Four legs carry a drone of 25.6 kg, and each must come off by hand for transport or repair. Design the part that holds a leg to the hull. The datum is where the leg's axis meets the hull's flat underside.

- Leg: aluminium tube, 18 mm outside, leaning outward 20° from vertical.
- Hull: four M4 threads, 30 mm apart across the aircraft and 36 mm along it, centred on the datum.
- Worst landing: 251 N upward, at a point 163 mm outboard and 447 mm below.
- The same part must serve left, right, front and rear, worked by hand from whichever side is free.
- Outdoors, wet, -15 to 50 °C.
- 2,000 a year.

A slanted bore on a flat flange would waste much metal if cut from solid. At 2,000 a year it is moulded in PA6-GF30, and the bore is sized afterwards to 18.1 mm.

The tube enters 48 mm deep, up to a stop. A slit 1.5 mm wide runs up the lower 28 mm and splits a lug that takes an M4 hand screw. Both faces of the lug have a hexagon pocket, so the nut can sit on either side and one moulding fits all four places.

The landing puts about 251 N × 163 mm = 41 N m on the root. There the body is unslit and 27 mm across, which gives 26 MPa; below, it narrows to 23.5 mm. The flange is 42 × 46 mm and 4 mm thick. How its screws hold in a hard landing needs a drop test.

The part in FreeCAD (millimetres):

```python
"""Leg socket."""

import math
import FreeCAD as App
import Part
from FreeCAD import Vector

CLEAR = {3: 3.4, 4: 4.5, 6: 6.4}  # clearance holes
SLIT = 1.5
SPLAY = 20
LEG_D = 18
LEG_BORE = 18.1
FITTING_D = 23.5
LEG_ROOT_D = 27
LEG_SOCKET_L, LEG_STOP, LEG_SLIT, LEG_FLANGE, LEG_SCREWS, LEG_CLAMP = 54, 6, 26, (42, 46, 4), (30, 36), (17, -46)
CLAMP_HALF = 5
NUT_SEAT = 3.2


def tan(degrees):
    return math.tan(math.radians(degrees))


def corners(w, l, x=0, y=0):
    return [(x + i * w / 2, y + j * l / 2) for i in (1, -1) for j in (1, -1)]


C = 0.5


def clamp_ear(reach, d):
    """A clamp's lug on z = 0: it reaches from the origin along x, drafted to both sides."""
    sections = []
    for z in (-CLAMP_HALF, 0, CLAMP_HALF):
        r = d / 2 - abs(z) * tan(2)
        sections.append(Part.Wire([
            Part.LineSegment(Vector(0, -r, z), Vector(reach, -r, z)).toShape(),
            Part.Arc(Vector(reach, -r, z), Vector(reach + r, 0, z), Vector(reach, r, z)).toShape(),
            Part.LineSegment(Vector(reach, r, z), Vector(0, r, z)).toShape(),
            Part.Arc(Vector(0, r, z), Vector(-r, 0, z), Vector(0, -r, z)).toShape(),
        ]))
    return Part.makeLoft(sections, True, True)


LEG_TILT = App.Placement(Vector(0, 0, 0), App.Rotation(Vector(0, 1, 0), -SPLAY))


def leg_socket_moulding():
    """The strut leaves along -z; the origin is where its axis meets the flange's face."""
    w, l, t = LEG_FLANGE
    flat, lean = LEG_TILT.inverse(), l / 2 * tan(0.7)

    sections = []
    for y, by in ((-l / 2, lean), (0, 0), (l / 2, lean)):
        points = [(by - w / 2, 0), (by - w / 2, by - t - 0.22), (w / 2 - by, by - t - 0.22), (w / 2 - by, 0)]
        sections.append(Part.makePolygon([Vector(x, y, z) for x, z in points + points[:1]]))
    flange = Part.makeLoft(sections, True, True).removeSplitter()
    flange = flange.makeFillet(5, [e for e in flange.Edges if abs(e.CenterOfMass.y) > l / 2 - 1 and e.Length < 2 * t])

    part = make_turned((LEG_ROOT_D / 2, 8), (LEG_ROOT_D / 2, 6 - LEG_SLIT), (FITTING_D / 2, LEG_CLAMP[1] + 3), (FITTING_D / 2, -LEG_SOCKET_L))
    above = Part.makeBox(80, 80, 40, Vector(-40, -40, -1))
    part = part.cut(above.transformed(flat.toMatrix()))
    part = part.fuse(flange.transformed(flat.toMatrix())).removeSplitter()

    clamp = App.Placement(Vector(0, 0, LEG_CLAMP[1]), App.Rotation(Vector(1, 0, 0), 90)).toMatrix()
    part = part.fuse(clamp_ear(LEG_CLAMP[0], 14).transformed(clamp)).removeSplitter()
    screw = Part.makeCylinder(CLEAR[4] / 2, 20, Vector(LEG_CLAMP[0], 0, -10))
    part = part.cut(screw.transformed(clamp))

    r = 3.6 / math.cos(math.radians(30))
    hexagon = [Vector(LEG_CLAMP[0] + r * math.cos(math.radians(60 * i)), r * math.sin(math.radians(60 * i)), NUT_SEAT) for i in range(6)]
    nut = Part.Face(Part.makePolygon(hexagon + hexagon[:1])).extrude(Vector(0, 0, CLAMP_HALF))
    for turn in (0, 180):  # traps the nut on either side
        part = part.cut(nut.rotated(Vector(0, 0, 0), Vector(1, 0, 0), turn).transformed(clamp))

    part = part.cut(make_turned((LEG_D / 2 - 1.3, 8), (LEG_D / 2 - 1, -LEG_STOP), (LEG_BORE / 2 - 0.6, -LEG_STOP), (LEG_BORE / 2 - 0.2, C + 0.2 - LEG_SOCKET_L), (LEG_BORE / 2 + C, -LEG_SOCKET_L)))
    part = part.cut(Part.makeBox(30, SLIT, LEG_SOCKET_L, Vector(0, -SLIT / 2, -LEG_SLIT - LEG_SOCKET_L)))
    return part.removeSplitter()


def make_turned(*outline):
    """A solid about the z axis from (radius, z) points, listed from the top down."""
    pieces = []
    for (r0, z0), (r1, z1) in zip(outline, outline[1:]):
        if z0 == z1:
            continue
        if r0 == r1:
            pieces.append(Part.makeCylinder(r0, z0 - z1, Vector(0, 0, z1)))
        else:
            pieces.append(Part.makeCone(r1, r0, z0 - z1, Vector(0, 0, z1)))
    return pieces[0].multiFuse(pieces[1:]).removeSplitter()


part = leg_socket_moulding()
part = part.cut(Part.makeCylinder(LEG_BORE / 2, LEG_SOCKET_L - LEG_STOP, Vector(0, 0, -LEG_SOCKET_L)))
for x, y in corners(*LEG_SCREWS):
    hole = Part.makeCylinder(CLEAR[4] / 2, LEG_FLANGE[2] + 1, Vector(x, y, -LEG_FLANGE[2] - 1))
    part = part.cut(hole.transformed(LEG_TILT.inverse().toMatrix()))

result = part.removeSplitter()
Part.show(result)
```
